The top window of a balloon probe needs a frame that holds the pane's edge down and sheds rain onto the hull.

Heights are from the hull's widest plane, radii from its vertical axis.
- Pane: 180 mm across, top face at 88 mm. Keep its middle 165 mm clear.
- Hull: flat top at 84 mm out to radius 95, then a 20 mm blend into a side arc of 96 mm radius, centred at radius 54 on the widest plane.
- Three upright lugs, 3.04 mm thick, cover radii 96 to 120 at bearings 55°, 180° and 305°. They are fitted first. Each stands in a hull slot 6.35 mm wide that ends at radius 120.7; cover these slots.
- Two wing roots begin at radius 97, with their undersides at 88 mm.
- No screws through the pane.
- Yearly need: one.

A flat ring would hold the pane but miss the hull, which lies 4 mm lower and falls away. The rim is therefore a shallow cap, spun from 0.91 mm aluminium. It lies flat on the pane, turns down through a 4 mm blend just outside it, and meets the hull at about radius 105. There it can be bonded, so the pane needs no holes. At the wing roots it has already dropped below their undersides.

The opening is 165 mm, which leaves a 7.5 mm lap on the pane. A plain circle of radius 105 would leave the outer ends of the lug slots open. So the outline runs out along tangents to a point at each lug, to about radius 121. A 4 mm notch splits each point and lets the rim drop over the lugs with about 0.5 mm a side, room for sealant. Outline and notches are routed after spinning.

CAD program (build123d, mm):

```python
"""Window rim."""

import functools
from math import acos, cos, degrees, radians, sin, sqrt
from build123d import *

THIN = 0.91
HULL_R, HULL_DEPTH, SIDE_R, BLEND_R = 150, 84, 96, 20
SIDE_X = HULL_R - SIDE_R
WINDOW_D = 165
PANE_T = 3
BED_T = 1
PANE_TOP = HULL_DEPTH + BED_T + PANE_T
RIM_R, RIM_TIP, RIM_BLEND, RIM_NOTCH = 105, 122, 4, 4
LUG_BEARINGS = (55, 180, 305)
LUG_X = 108
LUG_W = 24


def polar(r, bearing):
    return r * cos(radians(bearing)), r * sin(radians(bearing))


def flat_radius(depth=HULL_DEPTH, blend=BLEND_R):
    return SIDE_X + sqrt((SIDE_R - blend) ** 2 - (depth - blend) ** 2)


def hull_section(off=0.0, depth=HULL_DEPTH, blend=BLEND_R):
    """Half of the hull's section, grown by off: x is the radius, y the height."""
    flat, grown = flat_radius(depth, blend), (SIDE_R + off) / (SIDE_R - blend)
    x, z = SIDE_X + (flat - SIDE_X) * grown, (depth - blend) * grown
    with BuildSketch() as half:
        with BuildLine():
            Polyline((flat, depth + off), (0, depth + off), (0, -depth - off), (flat, -depth - off))
            RadiusArc((flat, -depth - off), (x, -z), -blend - off)
            ThreePointArc((x, -z), (HULL_R + off, 0), (x, z))
            RadiusArc((x, z), (flat, depth + off), -blend - off)
        make_face()
    return half.sketch


@functools.cache
def hull(off=0.0, depth=HULL_DEPTH, blend=BLEND_R):
    """The hull as a solid, grown by off."""
    half = hull_section(off, depth, blend)
    with BuildPart() as body:
        with BuildSketch(Plane.XZ):
            add(half)
        revolve(axis=Axis.Z)
    return body.part


def rim_outline():
    """A circle drawn out to a point at each lug."""
    spread = degrees(acos(RIM_R / RIM_TIP))
    with BuildSketch() as outline:
        with BuildLine():
            for bearing, following in zip(LUG_BEARINGS, (*LUG_BEARINGS[1:], LUG_BEARINGS[0] + 360)):
                Polyline(polar(RIM_R, bearing - spread), polar(RIM_TIP, bearing), polar(RIM_R, bearing + spread))
                RadiusArc(polar(RIM_R, bearing + spread), polar(RIM_R, following - spread), -RIM_R)
        make_face()
    return outline.sketch


skin = hull(THIN, PANE_TOP, RIM_BLEND) - hull(0.0, PANE_TOP, RIM_BLEND)
outline = rim_outline()
with BuildPart() as part:
    with BuildSketch():
        add(outline)
        Circle(WINDOW_D / 2, mode=Mode.SUBTRACT)
        with Locations(*[Rot(0, 0, bearing) * Pos(LUG_X + LUG_W / 2, 0) for bearing in LUG_BEARINGS]):
            SlotOverall(2 * LUG_W + RIM_NOTCH, RIM_NOTCH, mode=Mode.SUBTRACT)
    extrude(amount=2 * HULL_DEPTH)
    add(skin, mode=Mode.INTERSECT)

result = part.part
```
